Design the clear cockpit cover of a toy spaceship car. It gives the car its character and lets a child look inside.

The deck under it is gently domed: radius 165 mm across and 1,800 mm along, with its crown 65 mm from the bow. A seat for the canopy stands 0.7 mm above the deck, at 38.3 mm from the ground at the crown.

- Two sockets lie on the midplane, 27 and 79 mm from the bow. Each has a 4.6 mm bore with three flats round a 4.32 mm circle, between 35.3 and 36.8 mm above the ground, and is open below.
- A gearbox cover lies under the rear socket, at 33.5 mm above the ground.
- A wing begins 100 mm from the bow; stay ahead of it.
- The car, up to 110 g, may be lifted by this part.
- No glue or tools, and no splinters if dropped.
- The mould opens straight. 100,000 a year.

Clear, tough and cheap points to transparent ABS, injection moulded. Crystal polystyrene would be as clear, but breaks into splinters.

The form is a low dome with a central spine and four side fins, about 87 x 49 mm in plan. All of them swell upward from the deck, so the tool opens straight. The shell is hollow, with 1.1 mm walls. Its underside follows the deck's curve, and a 1.3 mm brim stiffens the edge where fingers lift it.

Two 4.4 mm pegs hang from the spine, 52 mm apart, which also stops the canopy from turning. The socket flats bite 0.08 mm on the diameter over 1.5 mm of length. The peg tips are tapered to find the holes, and end at 33.9 mm, clear of the gearbox cover. A 2.4 mm bore lessens the sink marks that the pegs draw into the spine. Faint ones must still be expected, since the pegs' walls are about 1.2 mm thick where they meet the 1.1 mm shell, and the spine is some 1.65 mm thick over the closed ends of the bores. Walls of 0.7 mm at the shell would draw less, but the bore widens toward the tip for draft, and would leave only about 0.5 mm in the sockets and 0.2 mm at the tips: too weak for pegs that carry the car. The holding force when lifted needs a test.

CAD program (CadQuery, mm):

```python
"""Canopy."""

from math import cos, pi, radians, sin, tan
import cadquery as cq

wall = 1.1
round_draft = 0.8
lead_in = 0.3
crown_y, crown_z = 65, 37.6
camber_radius, sheer_radius = 165, 1800
plinth_height = 0.7
lens, drop, oval = (0.65, 0), (0.55, 0.2), (0.5, 0)
dome_y, dome_z, dome_size = 56, 36, (33.8, 77.5, 7)  # width, length, height
spine_y, spine_z, spine_size = 52.5, 36.3, (13, 87, 10.4)
fins = [(13, 40), (14.2, 52)]
fin_z, fin_size = 35.3, (5, 20.5, 6.7)
brim_margin, brim_height = 0.1, 1.3
peg_ys = (27, 79)
peg_d = 4.4
peg_bore = 2.4
peg_end_z, peg_boss_z, peg_grip = 33.9, 35.3, 1.5
sides = (1, -1)


def slope(angle):
    return tan(radians(angle))


def deck_z(x, y):
    """Height of the deck."""
    return crown_z - x**2 / (2 * camber_radius) - (y - crown_y) ** 2 / (2 * sheer_radius)


def under_deck(lift):
    """All that lies under the cambered deck, raised by lift."""
    half, reach, depth = 70, 110, 60
    sections = []
    for y in (crown_y - reach, crown_y, crown_y + reach):
        edge, crown = deck_z(half, y) + lift, deck_z(0, y) + lift
        sections.append(
            cq.Workplane("XZ", origin=(0, y, 0))
            .bezier([(-half, edge), (0, 2 * crown - edge), (half, edge)])
            .lineTo(half, edge - depth)
            .lineTo(-half, edge - depth)
            .close()
            .val()
        )
    return cq.Workplane(obj=cq.Solid.makeLoft(sections))


def fullness(profile, t):
    """A blister's part of its full width and height at t, which runs along it from -1 to 1."""
    power, skew = profile
    return (1 - t**2) ** power * (1 - skew * t)


def blister_rows(profile):
    """Each row's place along a blister, and its fullness."""
    places = [-0.995 * cos(pi * k / 10) for k in range(11)]
    return [(t, fullness(profile, t)) for t in places]


def blister_outline(profile, width, length):
    """The plan of a blister, lying along Y."""
    flank = [(r * width / 2, t * length / 2) for t, r in blister_rows(profile)[1:-1]]
    points = [(0, -length / 2), *flank, (0, length / 2), *[(-x, y) for x, y in flank[::-1]]]
    return cq.Workplane("XY").spline(points, periodic=True, makeWire=True).val()


def blister(profile, size, inset):
    """A streamlined bulge along Y, inset inside its full size (width, length, height)."""
    half, reach, height = size[0] / 2 - inset, size[1] / 2 - 1.8 * inset, size[2] - inset
    arch = [(cos(pi * k / 8), sin(pi * k / 8)) for k in range(9)]
    sections = [
        cq.Workplane("XZ", origin=(0, t * reach, 0))
        .spline([(u * r * half, v * r * height) for u, v in arch], parameters=list(range(9)))
        .close()
        .val()
        for t, r in blister_rows(profile)
    ]
    return cq.Workplane(obj=cq.Solid.makeLoft(sections))


def canopy_blisters():
    """Profile, size, place and turn of the dome, the spine and the four fins."""
    return [
        (lens, dome_size, (0, dome_y, dome_z), 0),
        (drop, spine_size, (0, spine_y, spine_z), 0),
        *[(oval, fin_size, (side * x, y, fin_z), 90) for x, y in fins for side in sides],
    ]


def turned(profile, at=(0, 0)):
    """A round feature about a vertical axis, from (diameter, z) pairs."""
    return (
        cq.Workplane("XZ")
        .polyline([(0, profile[0][1]), *[(d / 2, z) for d, z in profile], (0, profile[-1][1])])
        .close()
        .revolve(360, (0, 0, 0), (0, 1, 0))
        .translate((*at, 0))
    )


def opened(d, length):
    """A diameter after a length of draft."""
    return d + 2 * length * slope(round_draft)


def canopy_plate(margin, lift):
    """The canopy's plan, grown by margin, from under the deck up to lift above it."""
    plan = cq.Sketch()
    for profile, (width, length, _), (x, y, _), turn in canopy_blisters():
        outline = blister_outline(profile, width + 2 * margin, length + 2 * margin)
        plan = plan.push([(x, y)]).face(outline, angle=turn).reset()
    return (
        cq.Workplane("XY", origin=(0, 0, crown_z - 4))
        .placeSketch(plan.clean())
        .extrude(6)
        .intersect(under_deck(lift))
    )


def canopy_form(inset):
    """Dome, spine and fins, inset inside the outside."""
    form = cq.Workplane("XY")
    for profile, size, place, turn in canopy_blisters():
        form = form.union(blister(profile, size, inset).rotate((0, 0, 0), (0, 0, 1), turn).translate(place))
    return form


def canopy_peg(y):
    """A hollow peg that hangs from the spine, and is pressed into the deck."""
    top_z, neck_z = spine_z + spine_size[2], peg_boss_z + peg_grip
    end_z = spine_z + spine_size[2] * fullness(drop, 2 * (y - spine_y) / spine_size[1]) - 1.5 * wall
    peg = turned([(peg_d - 2 * lead_in, peg_end_z), (peg_d, peg_end_z + 2 * lead_in), (peg_d, neck_z), (opened(peg_d, top_z - neck_z), top_z)], (0, y))
    room = (
        blister(drop, spine_size, wall / 2)
        .translate((0, spine_y, spine_z))
        .union(turned([(2 * peg_d, peg_end_z - 1), (2 * peg_d, spine_z + 1)], (0, y)))
    )
    bore = turned([(peg_bore, peg_end_z), (opened(peg_bore, peg_end_z - end_z), end_z)], (0, y))
    return peg.intersect(room).cut(bore)


canopy = (
    canopy_form(0)
    .union(canopy_plate(brim_margin, plinth_height + brim_height))
    .cut(canopy_form(wall))
    .cut(under_deck(plinth_height))
)
for y in peg_ys:
    canopy = canopy.union(canopy_peg(y))

result = canopy
```
